The height sensor on a small quadcopter's circuit board reads air pressure, and gusts from the propellers upset it. Cover its top with something that lets pressure through slowly and keeps draughts off.

Take the sensor's top as datum. A plastic face 4.6 mm square, centred over the sensor and wider than it, lies 1.4 mm above. The cover stays on that face while the plastic part is lowered onto the board, and must then touch the sensor without loading it noticeably. Heights may vary by a few tenths of a millimetre. There is no other load or motion. One per craft, 200,000 a year.

Open-cell foam passes slow pressure changes and damps gusts. It also takes up the height tolerance, which a hard cap could not.

I make the pad 2 mm thick for the 1.4 mm gap. It is squeezed by 0.6 mm, or 30 %, so it still touches if the gap grows by a few tenths. In plan it is 5 mm square, 0.2 mm past the plastic face on each side, so the whole face is covered even if the pad is stuck on slightly off centre. Corners are rounded to 0.8 mm.

The sheet comes with adhesive on one side and is cut on a steel-rule die, so fixing it is one press of a finger.

CAD program (CadQuery, mm):

```python
"""Foam pad."""

import cadquery as cq

FOAM = (5, 5, 2)
FOAM_ROUND = 0.8

result = (
    cq.Workplane("XY")
    .box(*FOAM, centered=(True, True, False))
    .edges("|Z")
    .fillet(FOAM_ROUND)
)
```
